A nitrogen storage cabinet, whose shell is 1,680 mm high and 705 mm deep without its doors and casters, needs its left wall. The wall closes the gas chamber and carries shelf load down to the base.
- Front: it ends against the back of a 2 mm front wall, flush with that wall's outer edge.
- Rear: it must join a 1.2 mm back panel whose outer face is 703.8 mm from the cabinet's front face. The panel's edge stops 3.2 mm short of this wall's outer face. Small errors in width must not open a gap.
- Floor, ceiling and roof meet its flat inner face.
- A vent valve with an M40 thread passes through, 130 mm behind the cabinet's front face and 110 mm above the wall's bottom edge.
- Shelf uprights on the inner face bring down up to 1,766 N. Chamber pressure is about 10 Pa.
- Wiped with isopropanol and water; no paint.
- At most 13 kg. 150 a year, without press tools.

Pressure hardly loads this wall: 10 Pa on about 0.7 × 1.27 m is 9 N. The shelves bring 1,766 N, but in the plane of the sheet, where 703 × 1.2 mm of section sees only 2 MPa. So 1.2 mm 304 is enough, at about 11.6 kg. In 2 mm it would weigh 19 kg.

It is laser-cut, folded once and polished. Laser-cut edges are sharp, and a hand that wipes or pushes the cabinet meets those at the top, the bottom and the rear flange. So they are broken by 0.3 mm at 45° before polishing. The top and bottom are broken on both sides, which leaves 0.6 mm of flat between. The flange's long edge is broken only on the outside, because its inner side lies on the back panel. The front edge stays plain and starts 2 mm back, so that the front wall covers it.

The rear edge turns inward as a 25 mm flange, and the back panel lies against the inside of it. They overlap by 21.8 mm, so the panel can shift a little sideways to take up folding error and the seam still closes. The panel's edge also stays 0.5 mm clear of the bend's inner radius. The fold stiffens the long rear edge as well.

The valve hole is 40.5 mm, which clears the M40 thread by 0.25 mm all round.

The model, in FreeCAD:

```python
"""Left side, drawn upside down: x runs back from the cabinet's front face, y runs down from mid-height, and the outer face is at z = 0."""

import FreeCAD as App
import Part
from FreeCAD import Vector

T = 1.2
T_FRAME = 2
BEND_R = 1.5
FLANGE = 25
EDGE_BREAK = 0.3  # at 45 degrees, on the cut edges that a hand meets
CLEAR = {3: 3.2, 4: 4.5, 6: 6.6, 10: 12, 14: 14.3, 22: 22.3, 40: 40.5}  # clearance holes by thread
DEPTH = 705
HEIGHT = 1680
SKIRT_Z = 110
MID_Z = SKIRT_Z + HEIGHT / 2
INLET_Y = 615
INLET_Z = 1447
BLEED_Y = 130
BLEED_Z = 220


def folded(points, length, t, radius=BEND_R):
    """Sheet folded along y; points are (x, z) on its outer face, with the metal to their right."""
    outer = [Vector(x, -length / 2, z) for x, z in points]
    way = [Vector(b.z - a.z, 0, a.x - b.x).normalize() * t for a, b in zip(outer, outer[1:])]
    inner = [p + sum(way[max(i - 1, 0):i + 1], Vector()) for i, p in enumerate(outer)]
    profile = Part.makePolygon(outer + inner[::-1] + outer[:1])
    sheet = Part.Face(profile).extrude(Vector(0, length, 0))
    for corners, r in ((inner[1:-1], radius), (outer[1:-1], radius + t)):
        middles = [Vector(p.x, 0, p.z) for p in corners]
        bends = [e for e in sheet.Edges if any(e.CenterOfMass.distanceToPoint(m) < 0.001 for m in middles)]
        sheet = sheet.makeFillet(r, bends)
    return sheet


side = -1

y, z, size = (INLET_Y, INLET_Z, 14) if side > 0 else (BLEED_Y, BLEED_Z, 40)
part = folded([(T_FRAME, 0), (DEPTH, 0), (DEPTH, -FLANGE)], HEIGHT, T)
# Top and bottom without the front edge, then the flange's outer edge
sharp = [e for e in part.Edges if abs(e.CenterOfMass.y) > HEIGHT / 2 - 0.001 and e.CenterOfMass.x > T_FRAME + 0.001]
sharp += [e for e in part.Edges if e.CenterOfMass.distanceToPoint(Vector(DEPTH, 0, -FLANGE)) < 0.001]
part = part.makeChamfer(EDGE_BREAK, sharp)
hole = Part.makeCylinder(CLEAR[size] / 2, 3 * T, Vector(y, side * (z - MID_Z), -2 * T))

result = part.cut(hole)
Part.show(result)
```
